The wires of a tilting underwater camera leave it through this pivot, which needs a 6 mm clear way inside an insulating sleeve of 7 mm. Outward from the camera's centre plane, the camera shell has a 20 mm bore from 22 to 26 mm with two M2.5 threads 6.5 mm above and below the axis; then follow a 20 x 28 x 6 lip seal from 27.5 mm, a 20.00 mm plain bearing up to its thrust face at 38 mm, and a cover at 45 mm. It carries half of 0.9 kg, must keep water out of the shell joint as well, and 150 are needed a year.

Seal and bearing both run on this surface, so the trunnion is turned from 420 stainless, and the seal's track is hardened and plunge ground. At 19.96 mm it has 0.04 mm of play in the bearing.

It enters the shell by 4 mm, and an O-ring in a groove 24 mm out seals that joint, where nothing moves. A 28 mm flange begins at 38.1 mm, 0.1 mm off the bearing's thrust face, and keeps the camera from moving toward the other side.

The wire hole is 7.1 mm for the glued-in sleeve. Two M2.5 screws pass lengthwise beside it. Their heads sit in counterbores 3.5 mm deep and end 1 mm below the end face, so they cannot chafe the wires as the camera turns.

The model, in CadQuery:

```python
"""Hollow trunnion. Its inner end lies on z = 0, 22 mm from the camera's centre plane; z runs outward and y is up."""

import cadquery as cq

THREADS = {2: (0.4, 2.4, 4.4), 2.5: (0.45, 2.9, 5), 3: (0.5, 3.4, 6), 4: (0.7, 4.5, 8), 5: (0.8, 5.5, 10), 6: (1, 6.6, 11), 8: (1.25, 9, 15)}
GROOVES = {1.5: (2, 1.15), 2: (2.6, 1.5)}  # O-ring cord: groove width and depth
LEAD = 0.5  # lead-in chamfer
END_PLAY = 0.2
ARM_FLOOR = 37
TRUNNION_D, TRUNNION_PLAY, TRUNNION_AT, TRUNNION_RING_AT, TRUNNION_SCREW_R, TRUNNION_FLANGE = 20, 0.04, 22, 24, 6.5, (28, 2.5)
TILT_BUSH = (20, 29, 4.4, 32, 1)
TILT_WIRE_D = 7.1
TILT_GEARS_AT = ARM_FLOOR + TILT_BUSH[4] + END_PLAY / 2
TRUNNION_SINK = 3.5


def ring_groove(d, at, cord=1.5):
    """The ring to cut from a shaft for an O-ring."""
    w, deep = GROOVES[cord]
    return cq.Workplane("XY", origin=(0, 0, at - w / 2)).circle(d / 2 + 1).circle(d / 2 - deep).extrude(w)


TRUNNION_SCREWS = [(0, -TRUNNION_SCREW_R), (0, TRUNNION_SCREW_R)]
TRUNNION_L = TILT_GEARS_AT - TRUNNION_AT


def trunnion_shank():
    """Its O-ring is at rest in the shell; the lip seal's track is hardened and plunge ground."""
    d = TRUNNION_D - TRUNNION_PLAY
    return (
        cq.Workplane("XY")
        .circle(d / 2)
        .extrude(TRUNNION_L)
        .faces("<Z")
        .edges()
        .chamfer(LEAD)
        .cut(ring_groove(d, TRUNNION_RING_AT - TRUNNION_AT))
    )


d, t = TRUNNION_FLANGE
flange = (
    cq.Workplane("XY", origin=(0, 0, TRUNNION_L))
    .circle(d / 2)
    .extrude(t)
    .faces(">Z")
    .edges()
    .chamfer(LEAD)
)

_, screw_clearance, screw_head = THREADS[2.5]
result = (
    trunnion_shank()
    .union(flange)
    .faces(">Z")
    .workplane(origin=(0, 0, 0))
    .hole(TILT_WIRE_D)
    .faces(">Z")
    .workplane(origin=(0, 0, 0))
    .pushPoints(TRUNNION_SCREWS)
    .cboreHole(screw_clearance, screw_head, TRUNNION_SINK)
)
```
